A pressure gauge stands on top of a press ram and must end up facing the user. You are designing the stem between them, which carries oil at up to 650 bar.

Heights are from the ram's top face. The port there is M16x1.5 to ISO 6149, and a screw head inside it stands 13 mm below the face. The gauge has a G1/4 right-hand stud with a 5 mm spigot, 2 mm long, below it. A bought copper washer, 5.2 x 9.5 x 1.5 mm, seals it. A 29 mm long sleeve draws the gauge down onto your stem without turning it: its upper 13 mm is right-hand G1/4, its lower 13 mm is left-hand, with a 3 mm relief between.

The bottom of the gauge's case hangs 26 mm above the top of the washer. Keep it at least 65 mm above the ram, for spanners. The air is damp.

Two different joints meet in one stem, so it is turned from C45 hexagon bar and zinc plated.

Below, the stud is 12.5 mm long, which stops 0.5 mm short of the screw head. A groove under the hexagon takes a 13.3 x 2.2 mm O-ring for the port. The hexagon is 22 mm across flats.

Above, 14 mm of left-hand G1/4 fills the sleeve's lower thread. Turning the sleeve then pulls stem and gauge together while the dial is held still. The thread ends in an 11 mm nose, slim enough to enter the sleeve's upper thread and wide enough for the washer. A 5.5 mm recess, 3 mm deep, clears the gauge's spigot.

The stem rises 50 mm, which puts the case about 77 mm above the ram. Its 10 mm neck has a 4 mm oil way. The hoop stress is highest round the recess, about 108 MPa at 650 bar.

The model, in CadQuery:

```python
"""Gauge fitting."""

from math import cos, radians, tan
import cadquery as cq

M16_FINE = (16, 1.5)
G_1_4 = 13.16, 1.337  # ISO 228
DRILL_POINT = 118
OIL_WAY = 4
FITTING_AF, FITTING_HEX, FITTING_NECK, FITTING_L = 22, 8, 10, 50
FITTING_STUD = 12.5
FITTING_GROOVE = 13.8
FITTING_GROOVE_W = 2.5
FITTING_THREAD, FITTING_NOSE, FITTING_NOSE_L, FITTING_RECESS, FITTING_RECESS_L = 14, 11, 4, 5.5, 3


def point_length(d):
    """Length of a drill's point."""
    return d / 2 / tan(radians(DRILL_POINT / 2))


def turned(*points):
    """A solid of revolution about z from (diameter, z) points."""
    outline = [(0, points[0][1]), *[(d / 2, z) for d, z in points if d], (0, points[-1][1])]
    return cq.Workplane("XZ").polyline(outline).close().revolve(360, (0, 0, 0), (0, 1, 0))


def hexagon(flats, height):
    """A hexagon with its corners chamfered at 30 degrees."""
    over = 1.2 * flats
    drop = (over - flats) / 2 * tan(radians(30))
    return (
        cq.Workplane("XY")
        .polygon(6, flats / cos(radians(30)))
        .extrude(height)
        .intersect(turned((flats - 0.4, 0), (over, drop), (over, height - drop), (flats - 0.4, height)))
    )


def drilled(d, depth):
    """A drilled hole with its point, down from z = 0."""
    return turned((0, -depth - point_length(d)), (d, -depth), (d, 0))


stud, tip, nose_at = M16_FINE[0], G_1_4[0], FITTING_L - FITTING_NOSE_L
neck_end = nose_at - FITTING_THREAD
fitting = (  # its upper thread is G1/4 left-hand
    turned((stud - 2, -FITTING_STUD), (stud, 1 - FITTING_STUD), (stud, -FITTING_GROOVE_W),
           (FITTING_GROOVE, -FITTING_GROOVE_W), (FITTING_GROOVE, 0), (FITTING_NECK, 0), (FITTING_NECK, neck_end),
           (tip, neck_end), (tip, nose_at - 1), (FITTING_NOSE, nose_at), (FITTING_NOSE, FITTING_L))
    .union(hexagon(FITTING_AF, FITTING_HEX))
    .faces("<Z").workplane().hole(OIL_WAY)
    # room for the gauge's spigot, EN 837-1
    .cut(drilled(FITTING_RECESS, FITTING_RECESS_L).translate((0, 0, FITTING_L)))
)

result = fitting
```
